Standing on a panning foot at the front of a robot car, this piece holds an ultrasonic sensor facing forward, its centre 24 mm above the foot. Around that centre the sensor's 45 × 20 mm board has two 16 mm cans 26 mm apart, 1.8 mm holes at 41 × 16.5 mm, an 11 × 4.4 mm crystal 7.5 mm above and a row of four 1.7 mm solder joints at 2.54 mm pitch 8.3 mm below, all on its front. The 3 mm foot has a central slot, 6.75 × 3.25 mm, and 2.2 mm holes 9 mm to each side of it for M2 × 10 screws from below; children may push the top with 3 N, and 5,000 are made a year.

The board can lie flat only if everything on its front has an opening, and a laser cuts those for nothing. I use the chassis's 3 mm acrylic, 47 × 37 mm, just wider than the board.

The cans pass through 16.5 mm holes, the crystal and the solder joints through slots. The thinnest bridge left, between crystal and can, is about 1.6 mm. Four 2.2 mm holes match the board's.

Threads in the edge of acrylic would split it, so the foot's screws run into nuts in two T-slots, 18 mm apart and 8.5 mm deep. A tab 6.5 mm wide and 2.7 mm long locates the piece in the foot. A 3 N push at the top levers over the 3 mm thick edge and pulls each screw with 3 × 37 / 1.5 / 2 = 37 N. The nut's shoulders then press on the acrylic with about 7 MPa, which it bears.

The model, in FreeCAD:

```python
"""Head upright, drawn lying flat: y runs up from the foot's top face, and the sensor's board lies against the face z = 0, its cans toward +z."""

import FreeCAD as App
import Part
from FreeCAD import Vector

SMALL_HOLE = 2.2
SHEET = 3
HEAD_R = 4
UPRIGHT_W = 47
UPRIGHT_H = 37
TAB_W = 6.5
TAB_L = 2.7
T_SLOTS, T_SLOT_L, T_NUT_Z, T_NUT_W = 18, 8.5, 3.6, 4.2
SENSOR_Z, CAN_CLEAR = 24, 0.5
SENSOR_HOLES = (41, 16.5)
CAN_D = 16
CAN_PITCH = 26
SENSOR_PIN_Y, CRYSTAL_Y, CRYSTAL_L, CRYSTAL_W = -8.3, 7.5, 11, 4.4
PITCH = 2.54


def make_slot(length, width):
    """Slot along x, centred on the origin, as thick as the sheet."""
    r = width / 2
    x = length / 2 - r
    wire = Part.Wire([
        Part.LineSegment(Vector(-x, -r, 0), Vector(x, -r, 0)).toShape(),
        Part.Arc(Vector(x, -r, 0), Vector(x + r, 0, 0), Vector(x, r, 0)).toShape(),
        Part.LineSegment(Vector(x, r, 0), Vector(-x, r, 0)).toShape(),
        Part.Arc(Vector(-x, r, 0), Vector(-x - r, 0, 0), Vector(-x, -r, 0)).toShape(),
    ])
    return Part.Face(wire).extrude(Vector(0, 0, SHEET))


def make_head_upright():
    upright = Part.makeBox(UPRIGHT_W, UPRIGHT_H, SHEET, Vector(-UPRIGHT_W / 2, 0, 0))
    corners = [e for e in upright.Edges if e.BoundBox.ZLength > SHEET / 2]
    upright = upright.makeFillet(HEAD_R, corners)
    # Tab that locates it in the foot
    tab = Part.makeBox(TAB_W, TAB_L, SHEET, Vector(-TAB_W / 2, -TAB_L, 0))
    upright = upright.fuse(tab).removeSplitter()

    cuts = []
    for side in (-1, 1):
        cuts.append(Part.makeCylinder((CAN_D + CAN_CLEAR) / 2, SHEET, Vector(side * CAN_PITCH / 2, SENSOR_Z, 0)))
        for end in (-1, 1):
            hole = Vector(side * SENSOR_HOLES[0] / 2, SENSOR_Z + end * SENSOR_HOLES[1] / 2, 0)
            cuts.append(Part.makeCylinder(SMALL_HOLE / 2, SHEET, hole))
    # Room for the sensor's crystal
    crystal = make_slot(CRYSTAL_L + CAN_CLEAR, CRYSTAL_W + CAN_CLEAR)
    cuts.append(crystal.translated(Vector(0, SENSOR_Z + CRYSTAL_Y, 0)))
    # Room for the solder of its header
    cuts.append(make_slot(4 * PITCH, SMALL_HOLE).translated(Vector(0, SENSOR_Z + SENSOR_PIN_Y, 0)))
    # T-slots for M2 screws and nuts
    t_slot = make_slot(2 * T_SLOT_L, SMALL_HOLE).rotated(Vector(0, 0, 0), Vector(0, 0, 1), 90)
    for x in (-T_SLOTS / 2, T_SLOTS / 2):
        cuts.append(t_slot.translated(Vector(x, 0, 0)))
        cuts.append(Part.makeBox(T_NUT_W, SMALL_HOLE, SHEET, Vector(x - T_NUT_W / 2, T_NUT_Z, 0)))
    return upright.cut(cuts).removeSplitter()


result = make_head_upright()
Part.show(result)
```
